This piece closes the back of a servo motor, and carries its rear bearing, resolver and two cable receptacles. Datum: joint to the motor body, z = 0, z rearward, y up.

- Body: bore 52, M2.5 threads at (±25.3, ±14.3).
- Bearing 22 x 7, z = -7.5 to -0.5. It floats endwise against a wave washer that needs 1 mm behind it; about 30 N.
- Resolver: flange 36.8 x 3.5, front at z = 3.5, turned to adjust, then held by three clamps screwed at radius 20.55, at 30, 150 and 270 degrees. The shaft ends at z = 25.2.
- Receptacles: 25.7 square, seated at y = 29, centres x = ±14, z = 13.3, M2.5 screws on a 19.8 square.
- Cover at z = 26, M2.5 screws at (±13.3, ±25.5).

Winding leads come from in front at about 19 mm radius, and an earth lead ends here. Long 3 mm keys must pass along the corners to the motor's front bolts, at (±22.3, ±22.3). Keep dust and oil mist out. 3,000 a year, 58 mm square.

So many seats on one axis belong in one piece. I die-cast it in A380, parted on the rear face, and finish spigot, bearing seat and resolver seat by turning.

A wall from z = 0.5 to 6.5 does most of the work. In front, a hub reaches 8 mm into the motor for the bearing, and the wall's step leaves the washer its 1 mm. Behind, the wall is recessed to seat the resolver. Two 9 x 5 mm windows pass the leads.

The spigot is 51.97 mm across and 5 long. Its groove squeezes a 1.5 mm O-ring by 20%.

The receptacles overhang the corners, so they stand on a shelf 4.5 mm thick, faced flat, and a key passes beneath it. Their outer threads go through the shelf. The inner ones are blind, so that they don't open into the cavity.

That cavity is 44 mm across. A bay widens it to 47.4 for clamps, earth screw and leads, but stops at the top, where the inner screws need the metal. Cavity, bay and windows have straight walls, which a die can't release, so they are cored undersize with draft and milled to size.

CAD program (CadQuery, mm):

```python
"""Rear housing."""

import math
import cadquery as cq

FRAME = 58
LEAD_IN = 0.4
PILOT_PLAY = 0.03
PITCH = {2.5: 0.45, 4: 0.7, 6: 1}
TAP_DRILL = {2.5: 2.05, 4: 3.3}
CLEAR = {2.5: 2.9, 4: 4.5}
DRILL_POINT = 140
B608 = (8, 22, 7, 12.5)
HOUSING_L = 100
EDGE = 0.8
CHANNEL_FOOT, CHANNEL_FLOOR = 24, 27.9
SIDE_DRAFT, END_DRAFT = 1, 3
CAST_R = 1
TIE_AT = [(sx * 25.3, sy * 14.3) for sx in (1, -1) for sy in (1, -1)]
STATOR_D = 52
REAR_L = 26
REAR_FLAT_HALF, REAR_LEDGE, REAR_LEDGE_OUT = 12.3, 17.3, 27.5
SHELF_HALF, SHELF_T, SHELF_STOCK = 27.3, 4.5, 1
SPIGOT_L, SPIGOT_BORE = 5, 46.4
O_GROOVE_D = 49.6
O_GROOVE_W = 2.2
REAR_HUB_D, REAR_HUB_L, REAR_HOLE_D = 28, 8, 15
WALL_FROM, WALL_TO, CAVITY_D = 0.5, 6.5, 44
BAY_R, BAY_W, BAY_FROM, BAY_ARC = 19.7, 8, 112, 316  # room for cleats, earth lug and leads; a rib stays under the receptacles' inner screws
WINDOW_ANGLES, WINDOW_R, WINDOW_W, WINDOW_L = (55, 125), 19.3, 5, 9
TIE_HEAD_D, TIE_SINK = 4.7, 2.7
COVER_AT = [(sx * 13.3, sy * 25.5) for sx in (1, -1) for sy in (1, -1)]
COVER_TAP = 5
RESOLVER_D = 36.8
RESOLVER_SEAT = 3.5
CLEAT_ANGLES = (30, 150, 270)
CLEAT_R = 20.55
EARTH_ANGLE = 215
EARTH_R = 20.85
SWIVEL_X, SWIVEL_Y = 113.3, 14
BASE_HOLES = 19.8
LEAD_HOLE = 10
BASE_TAP, SHELF_TAP = 4.7, 5.5  # blind over the cavity, right through the shelf's edges


def tan(degrees):
    return math.tan(math.radians(degrees))


def polar(r, degrees):
    return r * math.cos(math.radians(degrees)), r * math.sin(math.radians(degrees))


def drill_depth(size, tap):
    return tap + 3 * PITCH[size]


def turned(points):
    """The solid turned about z from (diameter, z) along its contour."""
    return cq.Workplane("XZ").polyline([(d / 2, z) for d, z in points]).close().revolve()


def tapped(size, tap):
    """A blind tapped hole down from z = 0."""
    core, deep = TAP_DRILL[size], drill_depth(size, tap)
    return turned([(0, 0), (size, 0), (size, -tap), (core, -tap), (core, -deep), (0, -deep - core / 2 / tan(DRILL_POINT / 2))]).val()


def cored_ring(inside, outside, mouth, floor):
    """A ring that is cored out from mouth up to floor, with draft and a rounded floor."""
    lean = (floor - mouth) * tan(END_DRAFT)
    inner, outer = inside / 2, outside / 2
    section = (
        cq.Sketch()
        .polygon([(inner, mouth), (inner + lean, floor), (outer - lean, floor), (outer, mouth), (inner, mouth)])
        .vertices(">Y")
        .fillet(CAST_R)
        .reset()
    )
    return cq.Workplane("XZ").placeSketch(section).revolve()


REAR_CORNER = [(FRAME / 2, REAR_FLAT_HALF), (REAR_LEDGE_OUT, REAR_LEDGE), (CHANNEL_FOOT, REAR_LEDGE), polar(CHANNEL_FLOOR + 0.5, 45), (REAR_LEDGE, CHANNEL_FOOT),
               (REAR_LEDGE, FRAME / 2 - EDGE), (REAR_LEDGE - EDGE, FRAME / 2)]
BASE_AT = [(side * SWIVEL_Y + a * BASE_HOLES / 2, SWIVEL_X - HOUSING_L + b * BASE_HOLES / 2) for side in (-1, 1) for a in (-1, 1) for b in (-1, 1)]
BASE_TAPS = {BASE_TAP: [at for at in BASE_AT if abs(at[0]) < SWIVEL_Y], SHELF_TAP: [at for at in BASE_AT if abs(at[0]) > SWIVEL_Y]}
WALL_TAPS = [polar(CLEAT_R, a) for a in CLEAT_ANGLES] + [polar(EARTH_R, EARTH_ANGLE)]
O_GROOVE = (-(SPIGOT_L + O_GROOVE_W) / 2, -(SPIGOT_L - O_GROOVE_W) / 2)
REAR_SPIGOT = [(STATOR_D - PILOT_PLAY - 2 * LEAD_IN, -SPIGOT_L), (STATOR_D - PILOT_PLAY, LEAD_IN - SPIGOT_L), (STATOR_D - PILOT_PLAY, 0)]
REAR_SEAT = [(B608[1] + 2 * LEAD_IN, -REAR_HUB_L), (B608[1], LEAD_IN - REAR_HUB_L), (B608[1], WALL_FROM), (REAR_HOLE_D, WALL_FROM), (REAR_HOLE_D, RESOLVER_SEAT)]
RESOLVER_RECESS = [(RESOLVER_D + 2 * LEAD_IN, WALL_TO), (RESOLVER_D, WALL_TO - LEAD_IN), (RESOLVER_D, RESOLVER_SEAT)]
REAR_CAVITY = [(CAVITY_D, REAR_L), (CAVITY_D, WALL_TO)]
LEAD_HOLE_DEPTH = 16


def both_sides(right):
    return right + [(-x, y) for x, y in right[::-1]]


REAR_BOTTOM = [(x, -y) for x, y in REAR_CORNER[::-1]]


def rear_corners(top):
    """The section with the shelf that carries the receptacles; a long key passes under it to the flange bolts."""
    under = FRAME / 2 - SHELF_T
    return both_sides([*REAR_BOTTOM, *REAR_CORNER[:4], (REAR_CORNER[3][0], under), (SHELF_HALF, under), (SHELF_HALF, top)])


REAR_HUB = [(0, -REAR_HUB_L), (REAR_HUB_D - 2 * (REAR_HUB_L - SPIGOT_L) * tan(END_DRAFT), -REAR_HUB_L), (REAR_HUB_D, -SPIGOT_L)]


def rear_bay():
    """The arc-shaped slot that widens the cavity."""
    inner, outer = BAY_R - BAY_W / 2, BAY_R + BAY_W / 2
    end = BAY_FROM + BAY_ARC
    return (
        cq.Workplane("XY", origin=(0, 0, WALL_TO))
        .moveTo(*polar(outer, BAY_FROM))
        .threePointArc(polar(outer, BAY_FROM + BAY_ARC / 2), polar(outer, end))
        .tangentArcPoint(polar(inner, end), relative=False)
        .threePointArc(polar(inner, BAY_FROM + BAY_ARC / 2), polar(inner, BAY_FROM))
        .tangentArcPoint(polar(outer, BAY_FROM), relative=False)
        .close()
        .extrude(REAR_L - WALL_TO)
    )


# the outline is full at the rear face and tapers toward the flange
housing = (
    cq.Workplane("XY")
    .polyline(rear_corners(FRAME / 2 + SHELF_STOCK))
    .close()
    .extrude(REAR_L, taper=SIDE_DRAFT)
    .mirror("XY")
    .translate((0, 0, REAR_L))
)
# the shelf is faced
housing = housing.cut(
    cq.Workplane("XY", origin=(0, FRAME / 2, 0)).box(2 * FRAME, 5 * SHELF_STOCK, 3 * REAR_L, centered=(True, False, True))
)

housing = (
    housing
    .union(turned([*REAR_HUB, *REAR_SPIGOT, (0, 0)]))
    .cut(cored_ring(REAR_HUB_D, SPIGOT_BORE, -SPIGOT_L, WALL_FROM))
    .cut(turned([(0, REAR_L), *REAR_CAVITY, *RESOLVER_RECESS, *REAR_SEAT[::-1], (0, -REAR_HUB_L)]))
    .cut(turned([(O_GROOVE_D, O_GROOVE[0]), (STATOR_D, O_GROOVE[0]), (STATOR_D, O_GROOVE[1]), (O_GROOVE_D, O_GROOVE[1])]))
    .cut(rear_bay())
)

for angle in WINDOW_ANGLES:
    housing = housing.cut(
        cq.Workplane("XY", origin=(0, 0, WALL_FROM))
        .center(*polar(WINDOW_R, angle))
        .slot2D(WINDOW_L, WINDOW_W, angle + 90)
        .extrude(WALL_TO - WALL_FROM)
    )

cover_hole = tapped(2.5, COVER_TAP)
housing = (
    housing
    .copyWorkplane(cq.Workplane("XY", origin=(0, 0, REAR_L)))
    .pushPoints(TIE_AT)
    .cboreHole(CLEAR[2.5], TIE_HEAD_D, TIE_SINK, REAR_L)
    .pushPoints(COVER_AT)
    .cutEach(lambda loc: cover_hole.moved(loc), True)
    .copyWorkplane(cq.Workplane("XY", origin=(0, 0, WALL_TO)))
    .pushPoints(WALL_TAPS)
    .hole(2.5, WALL_TO)
)

# local x runs along z on the shelf
housing = housing.copyWorkplane(cq.Workplane("ZX", origin=(0, FRAME / 2, 0)))
for depth, places in BASE_TAPS.items():
    base_hole = tapped(2.5, depth)
    housing = housing.pushPoints([(z, x) for x, z in places]).cutEach(lambda loc: base_hole.moved(loc), True)
housing = housing.pushPoints([(SWIVEL_X - HOUSING_L, side * SWIVEL_Y) for side in (-1, 1)]).hole(LEAD_HOLE, LEAD_HOLE_DEPTH)

result = housing
```
